Two etchant pumps stand one behind the other above a spill tray, and they need a common shelf. Its top is to be 250 mm above the floor. We build 40 a year.

The datum is the middle of the front pump; the rear pump's is 316 mm behind it. Each pump has two feet, 208 mm wide, with flanges 12 mm thick. Four M6 x 25 screws per pump go down through them, 96 mm to either side of its middle and 39 mm before and behind it. The screws are worked from above, with no access for a spanner below.

Under each pump's middle stands a PP board, 200 mm wide and 12 thick, that carries the shelf. A PP post of 12 x 24 mm stands on top, 78 mm left and 158 behind the datum. Cable saddles, 10 mm wide, sit along the left edge from 34 mm before to 411 behind.

Each pump weighs about 9 kg wet. HF and HCl may drip on everything.

The shelf ties two boards together and gives the pumps threads that can be reached from above. PP resists the drips and can be welded to boards, post and saddles. It is routed from 12 mm sheet.

Eight M6 threads are cut in the shelf itself, so no nuts are needed below. After a 12 mm flange, a 25 mm screw fills the whole thickness with thread. A width of 216 mm leaves 12 mm outside the screw lines, and the 550 mm length takes the whole row of saddles on its edge. That edge is thick enough for their 10 mm.

Two grooves underneath and one on top, all 3 mm deep, locate boards and post for welding. They run 4 mm past each end of the plates, as the cutter leaves round corners.

The middle of each foot is 33 mm from the board's face. Half a pump, 44 N, bends the 9 mm left above a groove with 44 × 33 / 2,900 = 0.5 MPa, low enough for PP under lasting load.

The model, in FreeCAD:

```python
"""Pump shelf. The origin is the middle of its underside, 161 mm behind the middle of the front pump; y runs to the rear."""

import FreeCAD as App
import Part
from FreeCAD import Vector

SHEET = 12
HOUSING, HOUSING_PLAY, HOUSING_R = 3, 0.2, 4  # the grooves and rebates that locate welded plates
SHELF_W = 216
SHELF_Y0 = 340
SHELF_Y1 = 890
SHELF_LEG_W = 200
PUMP_X = -372
PUMP_YS = (454, 770)
BODY_Z = 26
MIDDLE_Z = 52
PUMP_FOOT_BOLT = 96
HEATER_DRAIN_Y = sum(PUMP_YS) / 2
DRAIN_GUIDE_W, DRAIN_GUIDE_XS = 24, {"Drain post": -450, "Left drain hanger": -10, "Right drain hanger": 320}


def holes(d, spots, top=SHEET, depth=None):
    """Holes from the face z = top downward, as far as z = 0 if no depth is given."""
    depth = depth or top
    return [Part.makeCylinder(d / 2, depth, Vector(x, y, top - depth)) for x, y in spots]


def slab(width, height, z0=0, z1=SHEET, radius=0, at=(0, 0)):
    box = Part.makeBox(width, height, z1 - z0, Vector(at[0] - width / 2, at[1] - height / 2, z0))
    if not radius:
        return box
    corners = [e for e in box.Edges if abs(e.Vertexes[0].Z - e.Vertexes[1].Z) > 0.001]
    return box.makeFillet(radius, corners)


class Seat:
    def __init__(self, x, y, width, height, face=SHEET, deep=HOUSING):
        self.x, self.y = x, y
        self.width, self.height = width, height
        self.face, self.deep = face, deep


def housing_size(seat):
    """A housing is longer than its plate by the corners that the cutter leaves."""
    ends = (HOUSING_R, HOUSING_PLAY) if seat.width > seat.height else (HOUSING_PLAY, HOUSING_R)
    return seat.width + 2 * ends[0], seat.height + 2 * ends[1]


def housings(seats):
    cutters = []
    for seat in seats:
        low = max(seat.face - seat.deep, 0)
        cutters.append(slab(*housing_size(seat), low, low + seat.deep, HOUSING_R, (seat.x, seat.y)))
    return cutters


SHELF_Y, FOOT_Z = (SHELF_Y0 + SHELF_Y1) / 2, (BODY_Z + MIDDLE_Z) / 2
PUMP_BOLTS = [(x * PUMP_FOOT_BOLT, y * FOOT_Z) for x in (-1, 1) for y in (-1, 1)]
PUMP_SHELF_SEATS = [*[Seat(0, y - SHELF_Y, SHELF_LEG_W, SHEET, 0) for y in PUMP_YS], Seat(DRAIN_GUIDE_XS["Drain post"] - PUMP_X, HEATER_DRAIN_Y - SHELF_Y, SHEET, DRAIN_GUIDE_W)]

piece = slab(SHELF_W, SHELF_Y1 - SHELF_Y0, radius=3)
piece = piece.cut(holes(6, [(x, y + pump_y - SHELF_Y) for pump_y in PUMP_YS for x, y in PUMP_BOLTS]))
piece = piece.cut(housings(PUMP_SHELF_SEATS))

result = piece
Part.show(result)
```
